This is the box at the back of the robot's base, where the floor cables plug in. It closes a 256 × 149 mm opening in a flat cast face of about 275 × 170 mm, against 2 mm of pressed foam. Four M6 spacers stand at ±119 and ±65 mm from the middle.

Seen from behind, across and up from the middle, the panel takes: a power socket, 40 mm body, at −72, 28; a signal socket, 20 mm, at −5, −47; six 16 mm push buttons at −34 and −10 by 57, 31 and 5; an M5 earth stud at −112, −5. Inside it carries a 120 × 90 board at 68, 11, an 84 × 54 board at −68, −41 and a battery on two M3 screws at 35 and 101, −55. Sockets have four M3 screws at 45° on 60 and 34 mm circles, boards 5 mm in from each corner. Leave 70 mm behind the panel for plugs and wires. Dust and splashes must stay out. 300 a year.

One sheet can be both the panel and the four walls. The box is laser-cut from 2 mm DC01, which folds cleanly to a 2 mm inside radius, with every hole cut while it is flat.

Outside it measures 272 × 164 mm, so its rim lands on the cast face all round the opening. The walls are 83 mm deep, which leaves 81 mm behind the panel inside the box.

Folded corners leak. Above the bend each wall is therefore 1.8 mm longer at both ends, so neighbours meet corner to corner with about 0.3 mm between them. A TIG weld from rim to panel closes that gap without filling a wide slot. It is dressed flush at the rim, where it meets the foam, and the box is then powder coated. The coat insulates, and 400 V comes in through the power socket: coated all over, the box would have no sure earth. So before coating, the panel's inner face is masked 12 mm across round the earth stud's hole: the stud's nut, 9.2 mm over its corners, then sits on bare steel and earths the box.

Sockets, boards and battery are fixed through 3.4 mm holes for M3 screws, and the box itself through four 6.6 mm holes into the spacers.

The model, in FreeCAD:

```python
"""Connector box. The panel lies on z = 0 with its four walls folded up, and its middle is the origin.
Seen from behind the robot, x runs to the left and y up. The places listed below count to the right instead,
and up from the base's underside, which lies 87 mm below the panel's middle."""

import math
import FreeCAD as App
import Part
from FreeCAD import Vector


def polar(radius, angle, centre=(0, 0)):
    return (centre[0] + radius * math.cos(math.radians(angle)), centre[1] + radius * math.sin(math.radians(angle)))


def circle_of(count, diameter, first=0, centre=(0, 0)):
    return [polar(diameter / 2, first + 360 * k / count, centre) for k in range(count)]


def grid(us, vs):
    return [(u, v) for u in us for v in vs]


CLEAR = {3: 3.4, 4: 4.5, 5: 5.5, 6: 6.6, 8: 9, 10: 11, 12: 13.5, 16: 17.5}
BOX_SIZE, BOX_DEPTH, BOX_SHEET, BOX_MIDDLE = (272, 164), 83, 2, 87
BOX_POSTS = grid([-119, 119], [22, 152])
POWER_SOCKET, SIGNAL_SOCKET, EARTH_STUD = (-72, 115), (-5, 40), (-112, 82)  # round the stud the panel's inner face is masked 12 across, and stays bare
RELEASE_BUTTONS = grid([-34, -10], [144, 118, 92])  # one for the brake of each axis
SOCKET_SCREWS = circle_of(4, 60, 45, POWER_SOCKET) + circle_of(4, 34, 45, SIGNAL_SOCKET)
MEASURING_BOARD, MEASURING_SIZE, BRAKE_BOARD, BRAKE_SIZE, BATTERY = (68, 98), (120, 90), (-68, 46), (84, 54), (68, 32)


def board_holes(size, centre=(0, 0)):
    return grid([centre[0] + s * (size[0] / 2 - 5) for s in (-1, 1)], [centre[1] + s * (size[1] / 2 - 5) for s in (-1, 1)])


BOARD_POSTS = board_holes(MEASURING_SIZE, MEASURING_BOARD) + board_holes(BRAKE_SIZE, BRAKE_BOARD)
BATTERY_SCREWS = grid([BATTERY[0] - 33, BATTERY[0] + 33], [BATTERY[1]])


def plate(size, thickness, *holes):
    """A flat piece from z = 0, centred on the origin; holes are (points, diameter)."""
    piece = Part.makeBox(size[0], size[1], thickness, Vector(-size[0] / 2, -size[1] / 2, 0))
    drills = [Part.makeCylinder(d / 2, thickness + 2, Vector(x, y, -1)) for points, d in holes for x, y in points]
    return piece.cut(drills)


PANEL_HOLES = [(BOX_POSTS, CLEAR[6]), ([POWER_SOCKET], 41), ([SIGNAL_SOCKET], 21), (RELEASE_BUTTONS, 16.2), ([EARTH_STUD], CLEAR[5]), (SOCKET_SCREWS + BOARD_POSTS + BATTERY_SCREWS, CLEAR[3])]
FLAT_PANEL_HOLES = [([(-y, z - BOX_MIDDLE) for y, z in points], d) for points, d in PANEL_HOLES]
BOX_RADIUS = 2
BOX_EAR = BOX_RADIUS - 0.2

corner = BOX_RADIUS + BOX_SHEET


def folded_wall(edge, length):
    """The wall on the +x side with its bend; above the bend it is longer by an ear at each end."""
    def at(x, z):
        return Vector(x, -length / 2, z)

    bend = (edge - corner, corner)
    outer = [at(edge - corner, 0), at(*polar(corner, -45, bend)), at(edge, corner)]
    inner = [at(edge - BOX_SHEET, corner), at(*polar(BOX_RADIUS, -45, bend)), at(edge - corner, BOX_SHEET)]
    top = [at(edge, BOX_DEPTH), at(edge - BOX_SHEET, BOX_DEPTH)]
    profile = Part.Wire([
        Part.Arc(*outer).toShape(),
        Part.makeLine(outer[2], top[0]),
        Part.makeLine(top[0], top[1]),
        Part.makeLine(top[1], inner[0]),
        Part.Arc(*inner).toShape(),
        Part.makeLine(inner[2], outer[0]),
    ])
    wall = Part.Face(profile).extrude(Vector(0, length, 0))
    width = length + 2 * BOX_EAR
    ears = Part.makeBox(BOX_SHEET, width, BOX_DEPTH - corner, Vector(edge - BOX_SHEET, -width / 2, corner))
    return wall.fuse(ears)


panel = plate([size - 2 * corner for size in BOX_SIZE], BOX_SHEET, *FLAT_PANEL_HOLES)
walls = []
for k in range(4):
    edge, length = BOX_SIZE[k % 2] / 2, BOX_SIZE[1 - k % 2] - 2 * corner
    walls.append(folded_wall(edge, length).rotated(Vector(0, 0, 0), Vector(0, 0, 1), 90 * k))

result = panel.multiFuse(walls).removeSplitter()
Part.show(result)
```
